Design the core of a small driven roller. Datum: the roller's middle.

- A polyurethane tread 38 mm wide is moulded round it.
- It turns in two ball bearings, 25 x 37 x 7 mm, whose inner faces are 22 mm to either side.
- A hexagonal shaft, 12 mm across flats, runs through it and may stand up to 5 degrees askew. It must not touch the core.
- An elastic bush on the shaft drives the roller. It is a hexagon 19 mm across flats, held over 10 mm in the middle, with a flange 21.5 mm across and 2.5 mm thick on each side.
- Radial load is 200 N, or 1,000 N in a knock. Torque reaches 40 N m for a moment if the roller jams.
- Coolant is always present.
- At 32 in each machine we need 1,280 a year.

Two bearing seats that run true to each other make this a turned part. I choose C45 and grind both 25 mm seats in one set-up, a few microns oversize so that the inner rings sit tight.

Between the seats the hub is 28 mm across, which gives each ring a 1.5 mm shoulder and the tread a knurled ground. It is 60 mm long.

The 22 mm bore lets the bush's flanges pass. At the hub's ends the skewed shaft's corners reach 9.6 mm from the axis, so 1.4 mm stays free. In the middle a land 10 mm long is broached to the 19 mm hexagon. Its corners measure 21.9 mm, just inside the bore, so the broach cuts only the land.

Only 1.5 mm of wall remains under the bearings. A 1,000 N knock bends it with 3 MPa.

CAD program (build123d, mm):

```python
"""Roller hub. The hexagon land in its middle holds the drive bush."""

from build123d import *

LEAD_IN = 0.5
BEARING = (25, 37, 7)  # 6805-2RS
JOURNAL_D = BEARING[0] + 0.01
HUB_D = 28
HUB_BORE = 22
DRIVE_BUSH_HEX = 19
HEX_LAND = 10
TROUGH_W = 84
CHEEK_T = 20
CHEEK_X = (TROUGH_W - CHEEK_T) / 2
SEAT_X = CHEEK_X - CHEEK_T / 2  # inner faces of the bearings


def outline(*points):
    """A polygon as it is given, either way round."""
    area = sum(a[0] * b[1] - b[0] * a[1] for a, b in zip(points, points[1:] + points[:1]))
    Polygon(*(points if area > 0 else points[::-1]), align=None)


def turned(*profile):
    """A round piece from its half section (r, z)."""
    with BuildPart() as part:
        with BuildSketch(Plane.XZ):
            outline(*profile)
        revolve(axis=Axis.Z)
    return part.part


HUB_L = 2 * (SEAT_X + BEARING[2] + 1)

half = [(DRIVE_BUSH_HEX / 2 - 0.5, HEX_LAND / 2), (HUB_BORE / 2, HEX_LAND / 2), (HUB_BORE / 2, HUB_L / 2), (JOURNAL_D / 2 - LEAD_IN, HUB_L / 2), (JOURNAL_D / 2, HUB_L / 2 - LEAD_IN), (JOURNAL_D / 2, SEAT_X), (HUB_D / 2, SEAT_X)]
with BuildPart() as hub:
    add(turned(*half, *[(r, -z) for r, z in half[::-1]]))
    with BuildSketch():
        RegularPolygon(DRIVE_BUSH_HEX / 2, 6, major_radius=False)
    extrude(amount=HEX_LAND, both=True, mode=Mode.SUBTRACT)

result = hub.part
```
